The two jaws of a hydraulic grab must open and close together. This link does it, from a pin on one jaw to a pin on the other.

Take the upper pin as datum; the lower pin is 330 mm across and 48 mm below with the jaws closed. Both are 35 mm and run in pressed bushes of 42 mm outside diameter, two to a pin, each 23 mm long. The jaw plates beside the link are 52 mm apart. The nearest edge of a web on the upper pin's jaw lies 32 mm below that pin and 16 mm beyond it, away from the lower pin.

When one jaw is forced alone, the link carries 224 kN, in tension or compression. Each pin is greased daily through a G1/8 nipple reached from above, inside a welded guard tube of 28 mm diameter.

Rubble and grit fall on it. Quantity: 200 a year.

At 224 kN a weld between shank and eye would be the weak place, so the link is one piece: a profile plasma cut from 50 mm plate, which leaves 1 mm a side between the jaw plates.

The shank is 22 mm wide and sees 224,000 / 1,100 = 204 MPa. The eyes have a 30 mm radius, nearly 6 mm clear of the web, and 15 mm blends lead into them.

The upper nipple's hole lies in the most loaded section, straight across the eye. About 347 mm² remains on that side, which takes half the load at some 320 MPa on average. S355 has no margin there, so the plate is 450 HB. The lower nipple can point 45° off the link's line, out of that section.

The two bushes leave 4 mm between them for grease. Both 42 mm bores are machined in one set-up after the guards are welded on, so that heat cannot spoil them.

The model, in OpenSCAD:

```openscad
// Link bar. Shank and eyes are one piece of plate, so that no weld carries the load.
//
// The origin is on the upper pin's axis, midway through the plate. x runs along the link to the lower pin, and y toward the upper nipple.
// The two pins are given as (out from the grab's middle, height above the closed blades' meeting line), on opposite sides of the middle.

$fn = 96;

LEVER_PIN = [235, 507];
LINK_PIN = [95, 459];  // the lower pin, on the other jaw: the link has the same arm on both closed jaws, and keeps them within 2 degrees
EYE_R = 30;
BUSH_D = 42;
EYE_SEAT = 27.5;
SPOT_D = 16;
LINK_T = 50;
LINK_W = 22;
LINK_BLEND = 15;  // the link carries 224 kN when one jaw is forced alone
LINK_NIPPLE = 45;  // the lower eye's nipple looks up and outward, away from the load and from the eye's weakest section
LEAD = 1;  // lead-in chamfers
G18 = [9.73, 0.907];
LINK_L = norm([-LEVER_PIN[0], LEVER_PIN[1]] - LINK_PIN);
eps = 0.01;

// What a spot face and a G1/8 hole toward +y take out of a housing.
module nipple_seat(seat) {
    rotate([-90, 0, 0]) {
        translate([0, 0, seat])
            cylinder(d = SPOT_D, h = seat / 2);
        cylinder(d = G18[0], h = seat + eps);
    }
}

// A bush's bore through the plate, with a lead-in chamfer at both ends.
module bush_bore() {
    r = BUSH_D / 2;
    z = LINK_T / 2;
    rotate_extrude()
        polygon([
            [0, -z - eps],
            [r + LEAD + eps, -z - eps],
            [r, -z + LEAD],
            [r, z - LEAD],
            [r + LEAD + eps, z + eps],
            [0, z + eps]
        ]);
}

module link_outline() {
    offset(r = -LINK_BLEND) offset(delta = LINK_BLEND) {
        translate([0, -LINK_W / 2])
            square([LINK_L, LINK_W]);
        for (x = [0, LINK_L])
            translate([x, 0])
                circle(EYE_R);
    }
}

// Each eye's place along the link, and its nipple's turn from +y.
LINK_ENDS = [[0, 0], [LINK_L, LINK_NIPPLE - 90]];

difference() {
    linear_extrude(LINK_T, center = true)
        link_outline();
    for (end = LINK_ENDS)
        translate([end[0], 0, 0]) {
            bush_bore();
            rotate([0, 0, end[1]])
                nipple_seat(EYE_SEAT);
        }
}
```
